At each end of both rails a buffer post stops our 4.8 t welding gantry. Please design the foot that holds the post to the concrete floor. It must come off again if the track is extended.

Take the post's centre as datum, with y toward the track. The post is a 100 mm square steel tube, welded upright on the foot. The rail ends at y = 110. On half the feet a 40 mm wide tube, which trips a limit switch, is also welded down. It is centred 130 mm to one side of the post, starts at y = -50 and runs on past the foot toward the track.

Worst case, one buffer takes the full 4 kN of drive force, 380 mm above the floor. The hall is dry and dusty. We need 120 a year.

The push gives 4 kN × 0.38 m = 1.52 kN m, which tries to lift the track side of the foot. I use 12 mm S235 plate, laser cut with its holes, 320 × 200 mm.

Four 17.5 mm holes for M16 floor anchors stand at ±80 and ±75 mm. Tipping about the far edge, the two track-side anchors have a 175 mm lever and share 8.7 kN, about 4.3 kN each. They sit only 25 mm beyond the post's face, so the plate bends little there: roughly 45 MPa if 200 mm of its width works. The far edge bears the same 8.7 kN, but 50 mm beyond the post's face, so the plate's worst bending is on that side: roughly 90 MPa over the same width, against a yield of 235 MPa.

The 200 mm length ends 10 mm short of the rail. The 320 mm width carries the switch tube, whose outer edge lies at 150 mm, and leaves room for anchor nuts between tube and post. The plate is symmetrical, so one blank serves with the tube on either side, or without it.

CAD program (CadQuery, mm):

```python
"""Buffer base."""

import cadquery as cq

BOTH = (-1, 1)
CLEAR = {16: 17.5}  # ISO 273 medium


def corners(a, b):
    return [(i * a, j * b) for i in BOTH for j in BOTH]


BUFFER_BASE, BUFFER_ANCHORS = (320, 200, 12), corners(80, 75)

size = BUFFER_BASE
radius = 5

result = (
    cq.Workplane("XY")
    .box(*size)
    .edges("|Z")
    .fillet(radius)
    .faces(">Z")
    .workplane(origin=(0, 0, 0))
    .pushPoints(BUFFER_ANCHORS)
    .hole(CLEAR[16])
)
```
